With the cabinet door open, no 12 mm finger may reach the contactors and bare 240 V bars on the mounting plate. Design the guard over them; electricians must see the contactors' flags through it.

x is from the plate's middle, heights from 1 mm above the top edge of a lower guard, depths from the plate's face.
- Four posts, M6, 185 deep: (±240, 20) and (±180, 553).
- The lower guard's rear face is 88 deep.
- Flags reach 179 deep.
- A duct crosses above, from height 569.9.
- Through the upper edge pass an upright duct (x 225 to 253, 61 deep) and a wire bundle (x -250.5 to -238.5, 17 deep).
- A steel chassis, 14 deep, reaches x = -255 between heights 182 and 348.
- It comes out forward through a 516 mm wide opening.
- Bars and coils give off heat; air is -20 to +50 °C.
- 500 a year.

This is a clear hood of 2 mm flame-retardant polycarbonate, cut flat and bent hot on four sides. At 500 a year that needs no mould, and the flags stay visible 6 mm behind the face.

It is 512 mm wide, so it passes the 516 mm opening with 2 mm a side. The sides and the upper wall end 5 mm from the plate. The lower wall stops 88 mm from it, level with the lower guard's rear face, and so closes the step between the two. Notches for the duct, the wires and the chassis leave gaps of 5 mm at most. The walls stop short of each other at the corners, leaving about 3 mm, so each fold is a plain straight one.

Warm air leaves through 24 upright slots near the top. They are 60 mm long but only 8 mm wide, too narrow for a finger.

The screw holes are 8 mm for M6. Over 480 mm and 40 K, polycarbonate moves (65 - 12) x 10⁻⁶ x 480 x 40 = 1 mm against steel, and the holes take that up.

The model, in build123d:

```python
"""Bar guard. A clear hood over the contactors and the bars, closed down to the plate. Origin: the middle of its face; y points up, z out of the cabinet.
Heights in the constants are from the floor, where the brief's zero is at 675."""

import math
from build123d import *

SWITCH_Z = 940
CHASSIS_HAT = (166, 14, 24)
DUCT_W = 25
DUCT_H = 60
UPRIGHT_DUCT_X = 239
GUARD_W = 512
GUARD_T = 2
GUARD_STEP = 675
GUARD_HIGH = 1243
GUARD_GAP, GUARD_HOLE = 5, 8  # the guards end so near the plate and what stands on it: IP2X with the door open
GUARD_VENT, GUARD_VENT_PITCH, GUARD_VENTS, GUARD_VENT_IN = (60, 8), 16, 24, 60
SHORT_POST = 88
LONG_POST = 185
SHORT_POSTS, LONG_POSTS = ([(s * x, z) for x, z in pairs for s in (-1, 1)] for pairs in (((240, 465), (240, 650)), ((240, 695), (180, 1228))))
MOUNT_W = 19
MOUNT_H = 4.6
TAP_LANE_X = -244.5
TAP_BUNDLES = (4.5, 8.5, 12)
CUT = Mode.SUBTRACT


def folded(points, t, coat=0):
    """Section of sheet t thick along a middle line, each bend with an inside radius of t; a coat adds to both its faces."""
    spots = [Vector(*p) for p in points]
    ways = [(b - a).normalized() for a, b in zip(spots, spots[1:])]
    lefts = [Vector(-w.Y, w.X) for w in ways]
    sides = across(t + 2 * coat)
    edges = [Edge.make_line(*[p + n * side for side in sides]) for p, n in ((spots[0], lefts[0]), (spots[-1], lefts[-1]))]
    for side in sides:
        last = spots[0] + lefts[0] * side
        for corner, a, b, na, nb in zip(spots[1:], ways, ways[1:], lefts, lefts[1:]):
            radius = math.copysign(1.5 * t, a.cross(b).Z)
            centre = corner + (na + nb) * (radius / (1 + a.dot(b)))
            arc = [centre + n * (side - radius) for n in (na, (na + nb).normalized(), nb)]
            edges += [Edge.make_line(last, arc[0]), Edge.make_three_point_arc(*arc)]
            last = arc[2]
        edges.append(Edge.make_line(last, spots[-1] + lefts[-1] * side))
    return Face(Wire(edges))


def channel(width, leg, t):
    """U section with its outer face on v = 0; a negative leg points down."""
    u, v = width / 2 - t / 2, math.copysign(t / 2, leg)
    return folded([(-u, leg), (-u, v), (u, v), (u, leg)], t)


def run(section, plane, length, mode=Mode.ADD):
    """Extrudes a section evenly to both sides of a plane."""
    extrude(plane.offset(-length / 2) * section, amount=length, dir=plane.z_dir, mode=mode)


def block(xs, ys, zs, mode=Mode.ADD):
    with Locations(tuple(sum(span) / 2 for span in (xs, ys, zs))):
        Box(*(abs(b - a) for a, b in (xs, ys, zs)), mode=mode)


def across(size):
    return -size / 2, size / 2


def holes(spots, d, start, end, plane=Plane.XY):
    with Locations(*[plane.location * Pos(u, v, (start + end) / 2) for u, v in spots]):
        Cylinder(d / 2, abs(end - start), mode=CUT)


def guard_vents(y):
    """A row of slots through a guard's face, too narrow for a finger."""
    with BuildSketch(mode=Mode.PRIVATE) as slots:
        with Locations((0, y)), GridLocations(GUARD_VENT_PITCH, 0, GUARD_VENTS, 1):
            SlotOverall(*GUARD_VENT, rotation=90)
    extrude(slots.sketch, amount=-GUARD_T, mode=CUT)


length, middle, face, zone = GUARD_HIGH - GUARD_STEP, (GUARD_STEP + GUARD_HIGH) / 2, LONG_POST + GUARD_T, 2 * GUARD_T
end, half, side = (length - GUARD_T) / 2, GUARD_T / 2, GUARD_W / 2
with BuildPart() as guard:
    run(channel(GUARD_W, GUARD_GAP - face, GUARD_T), Plane.XZ, length - 2 * zone)
    run(folded([(-end, SHORT_POST - face), (-end, -half), (end, -half), (end, GUARD_GAP - face)], GUARD_T), Plane.YZ, GUARD_W - 2 * zone)
    top, chassis = (end - half, end + half), [SWITCH_Z - middle + y for y in across(CHASSIS_HAT[0] + 2 * GUARD_GAP)]
    for xs, ys, level in (((UPRIGHT_DUCT_X - DUCT_W / 2 - GUARD_GAP, side), top, DUCT_H),  # notches for the duct, the taps' wires and the chassis
                          ((-side, TAP_LANE_X + MOUNT_W / 2), top, MOUNT_H + TAP_BUNDLES[2]), ((-side, GUARD_T - side), chassis, CHASSIS_HAT[1])):
        block(xs, ys, (-face, level + GUARD_GAP - face), CUT)
    holes([(x, z - middle) for x, z in LONG_POSTS], GUARD_HOLE, -GUARD_T, 0)
    guard_vents(length / 2 - GUARD_VENT_IN)

result = guard.part
```
